This housing joins a robot's last wrist joint to its force sensor. Zero is the wrist flange's seat, positive toward the tool; angles run anticlockwise seen from the wrist.

- Wrist: spigot 63.96 mm, 8 long, with radial M3 threads at 4 mm: 0, 45, 90, 135, 180, 225, 270, 310°.
- A slide ring, bore 72.4, and a sealing band, 77 mm outside, cover those 8 mm. The band seals on a face at 8, up to 74.5 mm diameter.
- Sensor: 55.96 mm, top face at 32, six M3 threads on a 46 mm circle from 0°. Its lead leaves 10 mm off centre.
- Tool plate: 63 mm, 41 to 50.6, must move freely. Tools up to 75 mm wide start at 45.
- Circuit board: 60 mm, underside at 24, three M3 screws at radius 25: 30, 150, 270°.
- Connector: M8 × 0.5, at 18, 90°.
- Load: 50 N and 10 N m; wrist torque 28 N m.
- 5,000 a year.

Almost everything here is round and shares one axis, so the body is turned from 6061 and then milled and drilled.

A collar, 69 mm outside and 64 inside, slips over the wrist's spigot. Its eight holes take the torque: 28 N m at 32 mm radius is about 110 N a screw. Two of them are countersunk, and button heads in the others stay under the slide ring. Behind the collar the body widens to 75 mm, which gives the band its sealing face.

A 5 mm floor, from 27 to 32, separates board and sensor. The sensor sits in a 2 mm deep register and is screwed through the floor. The board's three threads are in the floor too, and a 30 mm hole lets the lead through.

Below, a 64 mm bore leaves the tool plate 0.5 mm free all round. The body ends at 44.1, 0.9 mm short of the tool. A flat milled on its side seats the connector on a 3 mm wall.

CAD program (build123d, mm):

```python
"""Tool body. Here z points back to the wrist: the wrist flange's seat is at z = -49, and the tool lies toward -z.

LARGE, WRIST and the sizes of motor, bearings, brake and encoder describe the arm's joints; of these the body needs only WRIST.end.
"""

import functools
import math
from types import SimpleNamespace as Sizes
from build123d import *

def sin(degrees):
    return math.sin(math.radians(degrees))


def cos(degrees):
    return math.cos(math.radians(degrees))


LEAD_IN = 0.5
PLAY = 0.04  # of a pilot, on the diameter
CLEAR = {2: 2.4, 3: 3.4, 4: 4.5, 6: 6.6}
SINK_D = 6.72  # head of ISO 10642 M3


def coupling(radius):
    return Sizes(radius=radius, screw=radius - 6.5, ridge=radius - 10, waist=radius - 12, neck=radius - 12.5, pilot=radius - 15.5, bore=radius - 18.5)


MAIN = coupling(58)
COLLAR = 8
COLLAR_D = 69
SPIGOT_D = 64
SUNK_AT, BUTTON_AT = (0, 180), (45, 90, 135, 225, 270, 310)  # one out of step, so that it fits one way only
RIM_T = 1.2
LARGE = Sizes(
    name="Large", radius=MAIN.radius, wall=3.5, end=-62, port=63, blend=8,
    rim_z=39, rim_slope=21, lid_z=64, lid_slope=7, lid_r=54, lid_edge=5,
    gear=25, gear_d=110, gear_pcd=102, screw=4, screws=12, thread=7.2, ring_t=11.5,
    spline_z=-58, spline_d=85, spline_t=10, spline_pcd=77, pitch_d=64, race_d=88, inner_w=18, outer_w=16, brim_t=3, web=4,
    shaft_d=25, shaft_bore=20, bearing="6805", bearing_d=37, bearing_w=7, bearing_split=28.8, rotor_bore=30, nut_m=28, nut_t=5,
    stator_d=85, gap_d=63, stack=18, winding=5.5, tube_d=19, tube_bore=15, tube_seat=10, preload_t=0.5, puller_pcd=36, shield_web=2.3,
    catch_r=35, star_root=9, friction_d=35, wave_t=0.4, clip_t=1.2, clip_groove=23.9, clip_b=3, clip_lug=4.4,
    post_r=48.5, posts={45: 10, 135: 6, 225: 6, 315: 10}, dowels=(54, 216), spoke=16, board_d=105, board_bore=35, grommet=19, grip=3.6,
    catch_at=200, leads_at=110, flats_at=120, reader_at=270,
    plug_h=16.5, sockets={"J1": (42, 22), "J2": (42, 338), "J3": (45, 90), "J4": (33.5, 245), "J5": (33.5, 297), "J6": (46, 178), "J7": (30, 25), "J8": (32, 340), "J9": (42, 155)})
WRIST = Sizes(
    name="Wrist", radius=38.5, wall=3, end=-47.5, port=42.7, blend=6,
    rim_z=24.5, rim_slope=23, lid_z=58, lid_slope=0, lid_r=35.5, lid_edge=6,
    gear=14, gear_d=70, gear_pcd=64, screw=3, screws=8, thread=6.5, ring_t=10.5,
    spline_z=-46.5, spline_d=50, spline_t=6, spline_pcd=44, pitch_d=35.6, race_d=52, inner_w=13.5, outer_w=12, brim_t=2.5, web=3.5,
    shaft_d=17, shaft_bore=13, bearing="6803", bearing_d=26, bearing_w=5, bearing_split=19.9, rotor_bore=21, nut_m=20, nut_t=3.5,
    stator_d=50, gap_d=35, stack=14, winding=4, tube_d=12, tube_bore=9.5, tube_seat=6.5, preload_t=0.4, puller_pcd=21.5, shield_web=2,
    catch_r=22.5, star_root=6, friction_d=24, wave_t=0.2, clip_t=1, clip_groove=16.2, clip_b=2.3, clip_lug=3.8,
    post_r=29.5, posts={60: 10, 180: 10, 300: 10}, dowels=(47, 193), spoke=6, board_d=68, board_bore=26, grommet=10, grip=2.8,
    catch_at=215, leads_at=120, flats_at=260, reader_at=120,
    plug_h=10, sockets={"J1": (28.5, 277), "J2": (28.5, 326), "J3": (28.5, 90), "J4": (28.5, 141), "J5": (28, 33), "J6": (29, 247), "J7": (19.5, 251), "J8": (20.5, 348)})
STACK_Z, FRONT_Z = -15, -20  # stator's shoulder; motor side of the front bearing
MAGNET_OUT = 2
SEAL_W = 4
LIP = 1.5
WAVE_H = 3
SHIELD_T = 8
SHIELD_RECESS = 2
BOARD_POST = 10
CARRIER_POST = 15
BOARD_T = 1.6
STAR_T = 1.5
FRICTION_T = 1
LINING_T = 1
FLAT_DEPTH = 1
STAR_PAST = 1.6
STAR_LIFT = WAVE_H + FRICTION_T + LINING_T
ROD_OFF = 3.4  # the solenoid's rod bears on the pin's outer edge, 0.8 clear of the star's tips
TRACK_H, RING_HUB, RING_W, HUB_WALL, READ_GAP = 3, 3, 4.5, 3, 0.5  # both rings are read on their rims, so the standoffs' heights do not enter the gaps
READER_REACH = 6
ENCODER_WALL = 4.5
HUB_DROP = 2.5
RING_SPACE = 1
RING_T = TRACK_H + RING_HUB
READER_H = HUB_DROP + RING_T + RING_SPACE + TRACK_H
for j in (LARGE, WRIST):  # the stack, from the output to the lid
    j.race_z = j.spline_z + j.spline_t
    j.seat_z = j.race_z + j.inner_w + 1 + j.brim_t
    j.outer_z = j.seat_z - j.brim_t - j.outer_w
    j.gear_seat = j.gear_d + PLAY  # F7: the gear can follow its cam by 0.03 or more
    j.hub_z = j.spline_z - SEAL_W - 1 - j.tube_seat
    j.nose_d, j.nose_z, j.cam_z = j.shaft_d - 1, j.spline_z - SEAL_W - 0.5, j.race_z + 4
    j.floor_z = STACK_Z - j.winding - 1
    j.spring_z = FRONT_Z - j.bearing_w - WAVE_H
    j.seal_z = j.spring_z - LIP - SEAL_W
    j.lip_d = j.shaft_d + 5
    j.nut_z = STACK_Z + j.stack + MAGNET_OUT
    j.rear_z = j.nut_z + j.nut_t + 0.5
    j.deck_z = j.rear_z + j.bearing_w + LIP + SHIELD_RECESS  # top of the end shield
    j.sleeve_z, j.sleeve_r = j.deck_z - SHIELD_T, j.stator_d / 2 + j.wall
    j.star_z, j.star_r, j.solenoid_r = j.deck_z + STAR_LIFT, j.catch_r + STAR_PAST, j.catch_r + ROD_OFF
    j.clip_z = j.star_z + STAR_T + LINING_T + FRICTION_T
    j.flat_r, j.flat_z = j.shaft_d / 2 - FLAT_DEPTH, j.deck_z + WAVE_H - 1
    j.board_z = j.deck_z + BOARD_POST
    j.plug_z = j.board_z + BOARD_T + j.plug_h
    j.carrier_z = j.board_z + BOARD_T + CARRIER_POST
    j.motor_ring_z, j.motor_ring_r = j.carrier_z - READER_H - RING_HUB, j.nose_d / 2 + RING_W
    j.hub_r, j.reader_r = j.tube_d / 2 + HUB_WALL, j.motor_ring_r + READ_GAP + READER_REACH
    j.encoder_d = 2 * (j.hub_r + READ_GAP + ENCODER_WALL)
    j.encoder_pcd = j.encoder_d - ENCODER_WALL
WRIST_SEAT = WRIST.end - 0.3 - RIM_T  # where a collar meets a wrist's output flange
WRIST_FACE = WRIST_SEAT - COLLAR
TOOL_D, TOOL_END, TOOL_BEVEL, TOOL_FLOOR, TOOL_FLOOR_T = 75, -93.1, 2.5, -76, 5
ISO_D = 63
SENSOR_D = 56
SENSOR_PCD = 46
SENSOR_Z = TOOL_FLOOR - TOOL_FLOOR_T
SOCKET_Z, SOCKET_FLAT, SOCKET_FLAT_W, SOCKET_AT = -67, 35, 14, 90
TOOL_POST_R = 25
TOOL_POSTS = (30, 150, 270)
UP, DOWN = (Align.CENTER, Align.CENTER, Align.MIN), (Align.CENTER, Align.CENTER, Align.MAX)


def polar(radius, angle, z=0):
    return (radius * cos(angle), radius * sin(angle), z)


def outline(*points, on=Plane.XZ):
    with BuildSketch(on) as sketch:
        with BuildLine():
            Polyline(*points, close=True)
        make_face()
    return sketch.sketch


def facing_down(z):
    return Plane(origin=(0, 0, z), x_dir=(1, 0, 0), z_dir=(0, 0, -1))


def radial(radius, angles, z=0):
    """Places round the z axis that look outward."""
    return [Plane(origin=polar(radius, a, z), x_dir=(0, 0, 1), z_dir=polar(1, a)).location for a in angles]


@functools.cache
def collar_holes():
    """The radial holes of a wrist collar, round z = 0, with z into its own piece."""
    with BuildPart() as holes:
        with Locations(radial(COLLAR_D / 2, [-a for a in SUNK_AT + BUTTON_AT])):
            Cylinder(CLEAR[3] / 2, 8)
        with Locations(radial(COLLAR_D / 2 + 1, SUNK_AT)):
            Cone(1, SINK_D / 2 + 1, SINK_D / 2, align=DOWN)
    return holes.part


def collar(face, way):
    """The end of a wrist collar, from its bore to the shoulder behind it."""
    points = [(SPIGOT_D / 2, LEAD_IN), (SPIGOT_D / 2 + LEAD_IN, 0), (COLLAR_D / 2, 0), (COLLAR_D / 2, COLLAR)]
    return [(r, face + way * z) for r, z in points]


LARGE.leads = {"J1": 55, "J2": 34, "J3": 75, "J4": 40, "J5": 35, "J6": 30, "J7": 50, "J8": 40, "J9": 55}
WRIST.leads = {"J1": 42, "J2": 33, "J3": 65, "J4": 30, "J5": 62, "J6": 30, "J7": 38, "J8": 35}

r, room, register = TOOL_D / 2, ISO_D / 2 + 0.5, SENSOR_D / 2
with BuildPart() as body:
    revolve(outline(*collar(WRIST_SEAT, -1), (r, WRIST_FACE), (r, TOOL_END + TOOL_BEVEL), (r - TOOL_BEVEL, TOOL_END), (room, TOOL_END), (room, SENSOR_Z - 2), (register + LEAD_IN, SENSOR_Z - 2),
                    (register, SENSOR_Z - 2 + LEAD_IN), (register, SENSOR_Z), (15, SENSOR_Z), (15, TOOL_FLOOR), (SPIGOT_D / 2, TOOL_FLOOR)), Axis.Z)
    with Locations(facing_down(WRIST_SEAT - COLLAR / 2)):
        add(collar_holes(), mode=Mode.SUBTRACT)
    with Locations((0, 0, TOOL_FLOOR)):
        with PolarLocations(SENSOR_PCD / 2, 6):
            Hole(CLEAR[3] / 2)
        with Locations([polar(TOOL_POST_R, a) for a in TOOL_POSTS]):
            Hole(3 / 2)
    with Locations(radial(SOCKET_FLAT, [SOCKET_AT], SOCKET_Z)):
        Box(SOCKET_FLAT_W, TOOL_D, 10, align=UP, mode=Mode.SUBTRACT)
        Cylinder(8 / 2, 10, mode=Mode.SUBTRACT)  # M8 x 0.5 for the connector

result = body.part
```
